Our lobby robot wears headphones, and this is the band over its helmet from ear to ear. It is trim, but it is also the highest point of the head.

Sizes in mm, sideways / up from the midpoint between the ear cups' centres:

- Helmet outline under the band: 0 / 142, 51 / 131, 74 / 116, 90 / 96, 97 / 76, 99 / 55, 97 / 34. Below 55 it tucks in again.
- Two upright holes right through the helmet's wall, 5.3 across, at ±26, in the plane of the cups' centres; the room below is free down to 131.
- Ear cups: 75 across, centred at ±95 / 0, facing 22° downward. The band must end clear of them.
- It goes on from above after the helmet is closed, and is glued to the helmet's front half.
- A hand may press on it with 50 N.
- Indoors, painted to match the trims; 500 a year.

Fitting from above settles the shape. The helmet is widest 55 mm above the cups' centres and tucks in below that. The band's inside doesn't follow it there but keeps opening, so the band slides on and also lifts off its mould core.

It is moulded in ABS with 2 mm walls, hollowed from below. The section is a flat cushion, 18 mm wide at the crown and 27 mm at the ends. Its crest stands 7 mm above the helmet.

Two pegs, 4.9 mm at the tip, drop into the helmet's holes. The holes go right through, so the pegs place the band without holding it up; the glue keeps it on. Solid pegs would be 5 mm thick under a 2 mm wall, and would leave sink marks in the painted crown. So each is cored from its tip, 11 mm deep, which leaves a tube with a wall of 1.0 to 1.2 mm, at most 0.6 of the band's own. The core narrows from 2.9 mm at the tip to 2.7 mm, so that its pin draws out. The ends are cut level 37 mm above the cups' centres. A cut 0.3 mm larger in radius than the cups keeps the band off them.

CAD program (FreeCAD, mm):

```python
"""Headband. x is sideways and z up; the midpoint between the ear cups' centres is at (0, 8, 637)."""

import math
import FreeCAD as App
import Part
from FreeCAD import Vector

LEFT, RIGHT = 1, -1  # the way along x of each side of the head
THIN = 2
DRAFT = math.tan(math.radians(1.5))
HEAD_Y = 8  # parting of the helmet
EAR_AT, EAR_TILT, EAR_D = (95, HEAD_Y, 637), 22, 75
BAND = [(0, 786), (26, 783), (52, 776), (76, 762), (93, 743), (103, 719), (107, 696), (110, 668)]
BAND_INSIDE, BAND_END = [(0, 781), (26, 777), (51, 768), (74, 753), (90, 733), (97, 713), (99.5, 692), (102, 660)], 674
BAND_HALF = (10, 14)  # half width at the crown and at the ears, 15 under the crest; the inside cut leaves a little less


def spline(points, **options):
    curve = Part.BSplineCurve()
    curve.interpolate(Points=points, **options)
    return curve


def closed(curve, points):
    """A wire of a curve through the points and a line between its ends."""
    return Part.Wire([curve.toShape(), Part.LineSegment(points[-1], points[0]).toShape()])


def peg(start, length, d, draft):
    """A round pin or hole that widens from its start by its draft in degrees."""
    return Part.makeCone(d / 2, d / 2 + length * math.tan(math.radians(draft)), length, start)


def on_section(half, depth, angle, n):
    """A point of the band's section, at an angle from its crest; the flanks lean in by the draft."""
    u, v = math.sin(math.radians(angle)), abs(math.cos(math.radians(angle)))
    r = (abs(u) ** n + v ** n) ** (-1 / n)
    return u * r * (half - 2 * DRAFT * depth * v * r), depth * v * r


def one(shape):
    """The main body of a shape, without the crumbs that a cut leaves."""
    return max(shape.Solids, key=lambda s: s.Volume)


def band_stations():
    """(point, outward way, half width) along the headband's crest, from ear to ear."""
    crest = spline([Vector(x, 0, z) for x, z in [*((-x, z) for x, z in BAND[:0:-1]), *BAND]])
    edge = crest.toShape()
    stations = []
    for k in range(21):
        at = crest.parameterAtDistance(edge.Length * k / 20, crest.FirstParameter)
        p, t = edge.valueAt(at), edge.tangentAt(at)
        half = BAND_HALF[0] + (BAND_HALF[1] - BAND_HALF[0]) * (BAND[0][1] - p.z) / (BAND[0][1] - BAND[-1][1])
        stations.append((p, Vector(-t.z, 0, t.x), half))
    return stations


def band_form(wall=0):
    sections = []
    for p, out, half in band_stations():
        flat = [on_section(half - wall, 15 - wall, angle, 4.5) for angle in range(-90, 91, 15)]
        points = [p + out * (v - 15) + Vector(0, HEAD_Y + u, 0) for u, v in flat]
        sections.append(closed(spline(points, Parameters=[float(k) for k in range(len(points))]), points))
    return Part.makeLoft(sections, True, False, False, 8)


BAND_PEGS = [(side * 26, HEAD_Y, 768) for side in (LEFT, RIGHT)]


def band_arch():
    """All that lies under the headband."""
    points = [Vector(x, HEAD_Y - 60, z) for x, z in [*((-x, z) for x, z in BAND_INSIDE[:0:-1]), *BAND_INSIDE]]
    return Part.Face(closed(spline(points), points)).extrude(Vector(0, 120, 0))


def ear_clearance(side):
    tilt = math.radians(EAR_TILT)
    centre = Vector(side * EAR_AT[0], *EAR_AT[1:])
    way = Vector(side * math.cos(tilt), 0, -math.sin(tilt))
    profile = [(0, -30), (EAR_D / 2 + 2.3, -30), (EAR_D / 2 + 0.3, 0), (EAR_D / 2 + 0.3, 10), (0, 10)]
    points = [centre + Vector(0, r, 0) + way * z for r, z in profile]
    return Part.Face(Part.makePolygon(points + points[:1])).revolve(centre, way, 360)


piece = band_form()
piece = piece.cut(band_arch())
for side in (LEFT, RIGHT):
    piece = piece.cut(ear_clearance(side))
piece = piece.cut(Part.makeBox(300, 120, 100, Vector(-150, HEAD_Y - 60, BAND_END - 100)))
piece = one(piece.cut(band_form(THIN)))
for x, y, z in BAND_PEGS:
    piece = piece.fuse(peg(Vector(x, y, z + 2), 11.8, 4.9, 0.5))
for x, y, z in BAND_PEGS:
    piece = piece.cut(peg(Vector(x, y, z + 2), 11, 2.9, -0.5))  # cored from the tip, so that the crown shows no sink marks

result = one(piece.removeSplitter())
Part.show(result)
```
